This part closes the back of a servo motor, carries its rear bearing and houses the encoder. Positions are in mm from the shaft axis (x across, y up) and from the housing's end face (z forwards). It centres in the housing's 80 bore, with nothing past z = 9, and takes M4 screws at (±40, 23.5) and (±23.5, -40). The floating bearing, 35 x 11, spans z = -4 to 7, with a 2 mm wave spring (89 N) behind it. The encoder, 50 across, mounts at z = -11 on M3 screws at (±31, 0). The motor's earth lug is clamped to this part, also at z = -11, by an M3 screw at (-22, -20). Winding sockets arrive at y = 24 to 31, x = -16 to 11. A cover seats at z = -37 on M4 screws at (±28, 34) and (±37.5, -22.5). A 35 x 70 connector plate lies at y = 45.6, centred at z = -18, on M3 screws 25.7 x 62 apart; leads pass at x = ±16. The bearing load is 150 N; splashes must stay out. 5,000 a year.

The loads are small, but the shape joins a bearing seat, a deep room and a deck. A gravity die casting in A356 gives all of it in one piece at 5,000 a year.

The outside tapers by 1.9° and the room by 1.4°, so the wall grows from about 3 mm at the open end to 5 mm at the web. The corners under the deck stay solid, because both the cover screws and the plate screws need thread there. A rib under the deck feeds these thick bosses as they freeze.

The spigot, joint face and bearing seat are turned in one chucking, which keeps the bearing true to the housing. The seat is 35.01 mm so that the spring can slide the bearing. A groove in it takes an O-ring against creep, and another in the spigot seals the joint.

Ribs 4 mm high stiffen the 3 mm web. Stops 1 mm high at the cover screws limit the squeeze on a gasket.

The part in CadQuery (millimetres):

```python
"""Rear bell."""

import math
import cadquery as cq

FRAME = 88.8
FLANGE_T = 10
FLANGE_DRAFT = 1
HALF = FRAME / 2
SCREW_OUT, SCREW_ALONG, M4_CLEAR = 40, 23.5, 4.5
SPIGOT_L, SPIGOT_WALL, SPIGOT_PLAY, LEAD_IN = 5.5, 3.5, 0.04, 0.5
SEAL_GROOVE_W = 2
SEAL_GROOVE_DEPTH = 1.2
SEAL_GROOVE_AT = 1.5
CORE_DRAFT = 3
CAST_STOCK = 1
CAST_R = 1.5
HOUSING_L, ARM_HALF, SCOOP_R, TOP_R, RIB_R = 101.5, 28.3, 8, 2, 0.5
FLAT_HALF, VEE_FLOOR, VEE_DEPTH, RIB_FROM = 10.3, (14.8, 16), 2.6, 19.3
STATOR_D = 80
JOINT_Z = -FLANGE_T - HOUSING_L
BELL_L, EAR_T, BELL_DRAFT, BELL_WALL, ROOM_DRAFT = 36, 3, 2, 3, 1.5
BELL_VEE = 0.5  # what is left of the housing's grooves along the bell's sides
BELL_TAPER = (BELL_L - EAR_T) * math.tan(math.radians(BELL_DRAFT))
DECK_Y, DECK_HALF, DECK_T, SHOULDER_Y, WAIST_Y = 45.6, 35, 4, 18, -35.5
ROOF_Y = DECK_Y - DECK_T
COVER_SCREWS = [(side * x, y) for x, y in ((28, 34), (37.5, -22.5)) for side in (-1, 1)]
BOSS_R, COVER_THREAD = 5, 8
FEED_RIB_Y, FEED_RIB_Z = 37, -10.5  # a rib under the deck feeds its two thick bosses from the gate as they freeze
REAR_HUB_D, REAR_HUB_H, REAR_HUB_BACK, REAR_SEAT_FLOOR, REAR_HUB_HOLE = 42, 8, -9, -6, 22
WINDOW_L, WINDOW_W, WINDOW_Y, RIB_T, RIB_H, RIB_ANGLES = 38, 10, 28, 3.4, 4, (0, 180, 240, 300)
WING_SPAN, WING_SEAT, EARTH_AT, SEAT_D, SPOT_FACE_D, M3_THREAD = 62, -11, (-22, -20), 7, 8, 7
DECK_HOLE = 14
REAR_SCREWS = [(-SCREW_OUT, SCREW_ALONG), (-SCREW_ALONG, -SCREW_OUT), (SCREW_ALONG, -SCREW_OUT), (SCREW_OUT, SCREW_ALONG)]
GASKET_ROOM = 1
STOP_D = 6
PLATE_SCREW_PITCH = (25.7, 62)
CONNECTOR_PITCH = 32
REAR_BEARING = (15, 35, 11, 21.4)  # 6202-2RS
REAR_SEAT_D, REAR_SEAT_GROOVE_D = REAR_BEARING[1] + 0.01, REAR_BEARING[1] + 2.6  # H6; a light squeeze lets the spring slide the bearing
WAVE_FITTED = 2
REAR_BEARING_Z = JOINT_Z + REAR_SEAT_FLOOR + WAVE_FITTED
REAR_CREEP_Z = REAR_BEARING_Z + REAR_BEARING[2] / 2


def slope(angle):
    return math.tan(math.radians(angle))


def level(z):
    return cq.Workplane("XY", origin=(0, 0, z))


def both_sides(half):
    """The right half of an outline, from the bottom up, and its mirror image."""
    return half + [(-x, *rest) for x, *rest in reversed(half)]


def walk(corners):
    """Each corner of an outline, its radius, and the directions of the sides that come to it and go from it."""
    for before, (x, y, *radius), after in zip(corners[-1:] + corners, corners, corners[1:] + corners):
        corner = cq.Vector(x, y)
        come = (corner - cq.Vector(*before[:2])).normalized()
        go = (cq.Vector(*after[:2]) - corner).normalized()
        yield corner, sum(radius), come, go


def inset(corners, by):
    """An anticlockwise outline with its sides moved in, and its radii to suit."""
    moved = []
    for corner, radius, come, go in walk(corners):
        place = corner + cq.Vector(-come.y - go.y, come.x + go.x) * (by / (1 + come.dot(go)))
        moved.append((place.x, place.y, radius and radius - by * math.copysign(1, come.cross(go).z)))
    return moved


def outline(corners, workplane):
    """A closed wire through corners (x, y) or (x, y, radius)."""
    for i, (corner, radius, come, go) in enumerate(walk(corners)):
        half_turn = come.getAngle(go) / 2
        reach = radius * math.tan(half_turn)
        start, end = corner - come * reach, corner + go * reach
        workplane = workplane.lineTo(start.x, start.y) if i else workplane.moveTo(start.x, start.y)
        if radius:
            middle = corner + (go - come).normalized() * (radius / math.cos(half_turn) - radius)
            workplane = workplane.threePointArc((middle.x, middle.y), (end.x, end.y))
    return workplane.close()


def turned(corners):
    """Half a section (radius, z), revolved about z."""
    return outline(corners, cq.Workplane("XZ")).revolve(360, (0, 0, 0), (0, 1, 0))


def drafted(first, second):
    """A solid with straight sides between two outlines."""
    return cq.Workplane(obj=cq.Solid.makeLoft([first.val(), second.val()], True))


def discs(d, z, height, places):
    """Discs from the height z."""
    return level(z).pushPoints(places).circle(d / 2).extrude(height)


def tap_drill(d):
    """Core diameter and pitch of a coarse metric thread."""
    pitch = {2.5: 0.45, 3: 0.5, 4: 0.7, 5: 0.8}[d]
    return d - pitch, pitch


def drill_depth(d, thread):
    return thread + 2.5 * tap_drill(d)[1]


def tapped(d, thread, planes):
    """Blind tapped holes, each going down from its plane and ending in the drill's point."""
    core, depth = tap_drill(d)[0] / 2, drill_depth(d, thread)
    hole = turned([(0, 0), (0, -depth - core * slope(20)), (core, -depth), (core, -thread), (d / 2, -thread), (d / 2, 0)]).val()
    return cq.Workplane("XY").newObject([hole.moved(plane.location) for plane in planes])


def facing(places, z, way):
    return [cq.Plane(origin=(x, y, z), xDir=(1, 0, 0), normal=(0, 0, way)) for x, y in places]


def spigot_section(bore, face, way):
    """The outside of a bell's spigot with its O-ring groove, from the joint face to the tip."""
    r, root = (bore - SPIGOT_PLAY) / 2, bore / 2 - SEAL_GROOVE_DEPTH
    steps = [(r, 0), (r, SEAL_GROOVE_AT), (root, SEAL_GROOVE_AT), (root, SEAL_GROOVE_AT + SEAL_GROOVE_W), (r, SEAL_GROOVE_AT + SEAL_GROOVE_W),
             (r, SPIGOT_L - LEAD_IN), (r - LEAD_IN, SPIGOT_L)]
    return [(radius, face + way * z) for radius, z in steps]


def housing_side(vee):
    """The right side of the extrusion, from its lower rib to its upper one."""
    upper = [(HALF, FLAT_HALF, RIB_R), (HALF - vee, VEE_FLOOR[0], RIB_R), (HALF - vee, VEE_FLOOR[1], RIB_R), (HALF, RIB_FROM, RIB_R), (HALF, ARM_HALF, RIB_R)]
    return [(x, -y, r) for x, y, r in reversed(upper)] + upper


def bell_outline(less, top):
    """The rear bell's wall, relieved beside its four screws; less is what the draft has taken."""
    floor = HALF - BELL_VEE
    side = [(HALF, -RIB_FROM), (floor, -VEE_FLOOR[1]), (floor, -VEE_FLOOR[0]), (HALF, -FLAT_HALF), (HALF, FLAT_HALF), (floor, FLAT_HALF + 3)]
    half = [(SHOULDER_Y, -HALF, 4), (SHOULDER_Y, WAIST_Y, 4), (ARM_HALF + 2, -ARM_HALF, 4), (HALF, -ARM_HALF, 3), *side, (floor, SHOULDER_Y, 4), (DECK_HALF, SHOULDER_Y, 3),
            (DECK_HALF, top + less)]
    return inset(both_sides(half), less)


def room_outline(less=0.0):
    """The encoder's room at its mouth, round the bosses of the cover screws."""
    wall, roof = BELL_TAPER + BELL_WALL, ROOF_Y
    (top_x, top_y), (low_x, low_y) = COVER_SCREWS[1], COVER_SCREWS[3]
    side, shoulder, tower = HALF - wall, SHOULDER_Y - wall, DECK_HALF - wall
    half = [(shoulder, -side, 2.5), (shoulder, WAIST_Y + wall / 2, 3), (low_x - BOSS_R, low_y + 0.5, 2.5), (low_x - BOSS_R, low_y + BOSS_R, 1.5), (side, low_y + BOSS_R, 2.5),
            (side, shoulder, 2.5), (tower, shoulder, 3), (tower, top_y - BOSS_R, 2.5), (top_x - BOSS_R, top_y - BOSS_R, 3), (top_x - BOSS_R, roof, 2.5)]
    return inset(both_sides(half), less)


DECK_SCREWS = [(sx * PLATE_SCREW_PITCH[1] / 2, -BELL_L / 2 + sz * PLATE_SCREW_PITCH[0] / 2) for sx in (-1, 1) for sz in (-1, 1)]
WING_SCREWS = [(-WING_SPAN / 2, 0), (WING_SPAN / 2, 0)]
SEATS = [*WING_SCREWS, EARTH_AT]
REAR_SEAT_SECTION = [
    (REAR_SEAT_D / 2 + LEAD_IN, REAR_HUB_H), (REAR_SEAT_D / 2, REAR_HUB_H - LEAD_IN), (REAR_SEAT_D / 2, REAR_SEAT_FLOOR), (REAR_HUB_HOLE / 2, REAR_SEAT_FLOOR), (REAR_HUB_HOLE / 2, REAR_HUB_BACK)]
STOP_Z = -BELL_L - GASKET_ROOM
FEED_RIB_ROOT = FEED_RIB_Y + (FEED_RIB_Z + EAR_T) * slope(CORE_DRAFT)
FEED_RIB_SECTION = [  # (y, z), from within the web round to within the deck
    (FEED_RIB_ROOT - 2, 1 - EAR_T), (FEED_RIB_ROOT - 2, -EAR_T), (FEED_RIB_ROOT, -EAR_T, CAST_R), (FEED_RIB_Y, FEED_RIB_Z, CAST_R),
    (ROOF_Y - 1, FEED_RIB_Z, CAST_R), (ROOF_Y, FEED_RIB_Z - DECK_T), (ROOF_Y, 1 - EAR_T)]


def rear_casting():
    """The rear bell as the die forms it, parted behind the ears, with stock on the faces that are machined."""
    stock, lean = CAST_STOCK, slope(CORE_DRAFT)
    spigot_in, back, top, floor = STATOR_D / 2 - SPIGOT_WALL, STOP_Z - stock / 2, REAR_HUB_H + stock, REAR_SEAT_FLOOR + stock
    deck_back = DECK_Y + stock
    deck_front = deck_back + BELL_L * slope(FLANGE_DRAFT)
    vees = (BELL_VEE + 0.2, VEE_DEPTH + stock * (VEE_DEPTH - BELL_VEE) / EAR_T)  # the housing's grooves run out across the ears
    ears = [both_sides([(ARM_HALF, -HALF, TOP_R), (ARM_HALF, -ARM_HALF, SCOOP_R), *housing_side(vee), (DECK_HALF, ARM_HALF, 2), (DECK_HALF, deck_front)]) for vee in vees]
    room = drafted(
        outline(room_outline((BELL_L - EAR_T) * slope(ROOM_DRAFT)), level(-EAR_T)),
        outline(room_outline(), level(back)),
    ).edges(">Z").fillet(CAST_R)

    casting = drafted(outline(ears[0], level(-EAR_T)), outline(inset(ears[1], (EAR_T + stock) * slope(ROOM_DRAFT)), level(stock)))
    casting = casting.union(drafted(outline(bell_outline(0, deck_front), level(-EAR_T)), outline(bell_outline(BELL_TAPER, deck_back), level(back))))
    casting = casting.cut(room)
    casting = casting.union(outline(FEED_RIB_SECTION, cq.Workplane("YZ")).extrude(COVER_SCREWS[1][0], both=True))

    hub_back = [(0, REAR_HUB_BACK), (REAR_HUB_D / 2 - 1, REAR_HUB_BACK, 2), (REAR_HUB_D / 2 - 0.5, -EAR_T)]
    spigot = [(STATOR_D / 2 + stock + SPIGOT_L * lean, 0), (STATOR_D / 2 + stock, SPIGOT_L + stock), (spigot_in, SPIGOT_L + stock)]
    casting = casting.union(turned([*hub_back, (REAR_HUB_D / 2, 0), *spigot, (REAR_HUB_D / 2, top), (0, top)]))
    casting = casting.cut(turned([(REAR_HUB_D / 2, top), (REAR_HUB_D / 2 + top * lean, 0, CAST_R), (spigot_in - SPIGOT_L * lean, 0, CAST_R), (spigot_in, SPIGOT_L + stock), (spigot_in, top)]))
    bore = [(REAR_BEARING[1] / 2 - stock, top), (REAR_BEARING[1] / 2 - stock - 0.6, floor), (REAR_HUB_HOLE / 2 - stock - 0.2, floor), (REAR_HUB_HOLE / 2 - stock, REAR_HUB_BACK)]
    casting = casting.cut(turned([(0, top), *bore, (0, REAR_HUB_BACK)]))

    rib = (
        cq.Workplane("YZ", origin=(REAR_HUB_D / 2 - 1, 0, 0))
        .polyline([(-RIB_T / 2, 0), (RIB_T / 2, 0), (RIB_T / 2 - RIB_H * lean, RIB_H), (RIB_H * lean - RIB_T / 2, RIB_H)])
        .close()
        .extrude(spigot_in - REAR_HUB_D / 2 + 1.5)
    )
    for angle in RIB_ANGLES:
        casting = casting.union(rib.rotate((0, 0, 0), (0, 0, 1), angle))
    for x, y in SEATS:
        foot = WING_SEAT - stock
        post = cq.Solid.makeCone(SEAT_D / 2, (SEAT_D + 1) / 2, -EAR_T - foot, cq.Vector(x, y, foot), cq.Vector(0, 0, 1))
        casting = casting.union(cq.Workplane(obj=post))
    window = cq.Workplane("XY", origin=(0, WINDOW_Y, -EAR_T)).slot2D(WINDOW_L, WINDOW_W).extrude(EAR_T + 1, taper=-CORE_DRAFT)
    return casting.cut(window)


deck = [cq.Plane(origin=(x, DECK_Y, z), xDir=(1, 0, 0), normal=(0, 1, 0)) for x, z in DECK_SCREWS]
above, between = REAR_HUB_H + CAST_STOCK, (REAR_HUB_D + STATOR_D) / 4
tips = [(between, SPIGOT_L), (between, REAR_HUB_H)]
kept = cq.Workplane("XY", origin=(-FRAME, -FRAME, -BELL_L)).box(2 * FRAME, FRAME + DECK_Y, FRAME, centered=False)

bell = (
    rear_casting()
    .intersect(kept)
    .union(discs(STOP_D, -BELL_L, -GASKET_ROOM, COVER_SCREWS))  # the cover's stops
    .cut(turned([(FRAME, above), (FRAME, 0), *spigot_section(STATOR_D, 0, 1), *tips, *REAR_SEAT_SECTION, (0, REAR_HUB_BACK), (0, above)]))
    .cut(level(REAR_CREEP_Z - JOINT_Z).circle(REAR_SEAT_GROOVE_D / 2).extrude(SEAL_GROOVE_W / 2, both=True))
    .cut(discs(SPOT_FACE_D, WING_SEAT, -BELL_L - WING_SEAT, SEATS))
    .cut(discs(M4_CLEAR, 0, -EAR_T, REAR_SCREWS))
    .cut(
        cq.Workplane("XZ", origin=(0, DECK_Y, 0))
        .pushPoints([(-CONNECTOR_PITCH / 2, -BELL_L / 2), (CONNECTOR_PITCH / 2, -BELL_L / 2)])
        .circle(DECK_HOLE / 2)
        .extrude(DECK_T + 3)
    )
    .cut(tapped(4, COVER_THREAD, facing(COVER_SCREWS, STOP_Z, -1)))
    .cut(tapped(3, M3_THREAD, deck + facing(SEATS, WING_SEAT, -1)))
)

result = bell
```
